Please design the piece that holds a 0.5 kg cabinet heater to its panel. The panel has four M4 threads, 36 across and 166 along; take their centre as the datum. The heater offers a flat aluminium underside, 33.5 wide, with M3 threads on the centre line at 48 mm either way. The metal at one of them is only 5 mm thick. Fins hang level with that underside, from 17.8 mm off the centre line outwards. Beyond them two legs, 66.8 apart inside and 150 long, reach 1.5 mm lower, and the heater's back wall is 13.5 mm above the underside. The underside runs at about 110 °C, and as little heat as possible should reach the panel. It must also carry a 30 N pull on the cable, along the panel. The underside may stand at most 8 mm off the panel, and 200 mm of length is free. Yearly need: 2,000.

Heat decides the shape. A flat plate between heater and panel would conduct over its whole face, so this one touches the heater only at two embosses, 30 x 9 mm and 0.5 high, round the M3 holes. Elsewhere it stays 0.5 mm clear of the fins. Feet stepped down by 3 mm hold the floor off the panel. From the middle of an emboss to the panel holes is 35 mm of 0.91 mm steel, counted as 45 wide like the feet: about 17 K/W a foot.

DC01 is punched and embossed on the turret press, bent at one radius and zinc plated. The sides turn up 14.4 mm to stiffen the 149 mm tray and stand 0.4 mm inside the legs. The embosses also lift the M3 heads, which end 0.7 mm off the panel. An M3 x 6 with its washer enters 4.7 mm, inside the 5 mm available. The four 4.5 mm holes lie outside the heater's ends, within reach of a screwdriver.

CAD program (CadQuery, mm):

```python
"""Mounting bracket. It touches the heater only at two embosses, which also lift the screws' heads off the panel."""

import cadquery as cq
from math import radians, tan

FIN_X = 18.5
FIN_PITCH = 8
FIN_DOWN = 13.5
LEG = 2.2
LEG_INSIDE = FIN_X + 2 * FIN_PITCH - LEG / 2
ELEMENT_Y, ELEMENT_SCREW_PITCH = 33, 30
ELEMENT_SCREWS = [(0, ELEMENT_Y + s * ELEMENT_SCREW_PITCH / 2) for s in (-1, 1)]
M3_CLEAR = 3.4
SHEET, BEND_R = 0.91, 1
TRAY_LENGTH, FLANGE_PLAY, SHEET_GAP = 149, 0.4, 0.5
FOOT_W, FOOT_END, FOOT_STEP, STEP_Y, STEP_ANGLE = 45, 87.5, 3, 75.4, 45
FIXING_D, FIXING_ACROSS, FIXING_ALONG = 4.5, 36, 166
EMBOSS_L, EMBOSS_W, EMBOSS_R = 30, 9, 3
BRACKET_SCREWS = [(0, s * ELEMENT_SCREWS[1][1]) for s in (-1, 1)]
WEB_Z = FOOT_STEP + SHEET + SHEET_GAP + FIN_DOWN  # the heater's back wall above the panel


def both_sides(half):
    """A symmetric row of points from its right half."""
    return [(-u, v) for u, v in reversed(half) if u] + half


def tray_block(half_width, bottom, radius):
    """Block up to the flanges' top, with its two long bottom edges rounded."""
    return (
        cq.Workplane("XY", origin=(0, 0, bottom))
        .box(2 * half_width, TRAY_LENGTH, WEB_Z - SHEET_GAP - bottom, centered=(True, True, False))
        .edges("|Y and <Z")
        .fillet(radius)
    )


TRAY_X = LEG_INSIDE - FLANGE_PLAY
tray = tray_block(TRAY_X, FOOT_STEP, BEND_R + SHEET).cut(
    tray_block(TRAY_X - SHEET, FOOT_STEP + SHEET, BEND_R)
)

# The step's corners lie further out on the sheet's upper side than on its underside
STEP_END = STEP_Y + FOOT_STEP / tan(radians(STEP_ANGLE))
MITRE = SHEET / 2 * tan(radians(STEP_ANGLE / 2))
FOOT_TOP = both_sides([(STEP_Y + MITRE, FOOT_STEP + SHEET), (STEP_END + MITRE, SHEET), (FOOT_END, SHEET)])
FOOT_UNDER = both_sides([(STEP_Y - MITRE, FOOT_STEP), (STEP_END - MITRE, 0), (FOOT_END, 0)])

feet = (
    cq.Workplane("YZ")
    .polyline(FOOT_TOP + FOOT_UNDER[::-1])
    .close()
    .extrude(FOOT_W / 2, both=True)
    # insides of the bends
    .edges("|X")
    .edges("not(<Y or >Y)")
    .edges("not(<Z or >Z)")
    .fillet(BEND_R)
    # outsides of the bends
    .edges("|X")
    .edges("not(<Y or >Y)")
    .edges("<Z or >Z")
    .fillet(BEND_R + SHEET)
)

emboss_outline = (
    cq.Sketch()
    .push(BRACKET_SCREWS)
    .rect(EMBOSS_L + 2 * SHEET_GAP, EMBOSS_W + 2 * SHEET_GAP)
    .reset()
    .vertices()
    .fillet(EMBOSS_R + SHEET_GAP)
    .reset()
)
embosses = (
    cq.Workplane("XY", origin=(0, 0, FOOT_STEP + SHEET))
    .placeSketch(emboss_outline)
    .extrude(SHEET_GAP, taper=45)
)

bracket = (
    tray.union(feet)
    .union(embosses)
    .cut(embosses.translate((0, 0, -SHEET)))
    .copyWorkplane(cq.Workplane("XY", origin=(0, 0, WEB_Z)))
    .pushPoints(BRACKET_SCREWS)
    .hole(M3_CLEAR)
    .rarray(FIXING_ACROSS, FIXING_ALONG, 2, 2)
    .hole(FIXING_D)
)

result = bracket
```
